- Lid over the screw well in each end of a robot's upper arm. A fitter takes it off to reach the screws that hold the arm to its reducers.
- The well has a round mouth, 138 mm across, in a flat machined face. One size serves both ends.
- Around the mouth are six M5 threads on a 150 mm circle, right through a lip 9 mm thick.
- The flat face is at least 176 mm across.
- The screw heads inside stay more than 15 mm below the face.
- No working load; it must stand knocks and keep out dust, chips and splashes while the arm swings.
- Needed: 20 a year.

A round lid with a locating rim is lathe work at this number, and a stamping tool wouldn't pay. I use 6061, as the lid rides on a moving arm.

The flange is 164 mm across, which leaves 7 mm outside the screw circle and stays on the flat face. It is 4 mm thick under the M5 heads. Inside the mouth the outer surface rises to 7 mm on a short cone, and the underside is hollowed by 2 mm. The middle is thus 5 mm thick, for knocks, without the weight of a solid disc.

A rim 3 mm deep and 137.6 mm across drops into the mouth. It centres the lid by hand with 0.4 mm of play, so that the six clearance holes find their threads. The outer edge is chamfered 1 mm, and the lid is painted.

CAD program (OpenSCAD, mm):

```openscad
// Hub cover.

$fn = 192;

eps = 0.01;

CLEAR_5 = 5.5;

HUB_MOUTH = 138;
HUB_COVER_D = 164;
HUB_COVER_SCREWS_D = 150;
HUB_COVER_SCREWS = 6;
HUB_COVER_T = 4;
HUB_COVER = [
    [0, 2],
    [HUB_MOUTH / 2 - 5, 2],
    [HUB_MOUTH / 2 - 5, -3],
    [HUB_MOUTH / 2 - 0.7, -3],
    [HUB_MOUTH / 2 - 0.2, -2.5],
    [HUB_MOUTH / 2 - 0.2, 0],
    [HUB_COVER_D / 2, 0],
    [HUB_COVER_D / 2, HUB_COVER_T - 1],
    [HUB_COVER_D / 2 - 1, HUB_COVER_T],
    [HUB_MOUTH / 2, HUB_COVER_T],
    [HUB_MOUTH / 2 - 12, HUB_COVER_T + 3],
    [0, HUB_COVER_T + 3]
];

module bolt_circle(d, count, start = 0) {
    for (k = [0 : count - 1])
        rotate([0, 0, start + 360 * k / count])
            translate([d / 2, 0, 0])
                children();
}

difference() {
    rotate_extrude()
        polygon(HUB_COVER);

    bolt_circle(HUB_COVER_SCREWS_D, HUB_COVER_SCREWS)
        translate([0, 0, -eps])
            cylinder(d = CLEAR_5, h = HUB_COVER_T + 2 * eps);
}
```
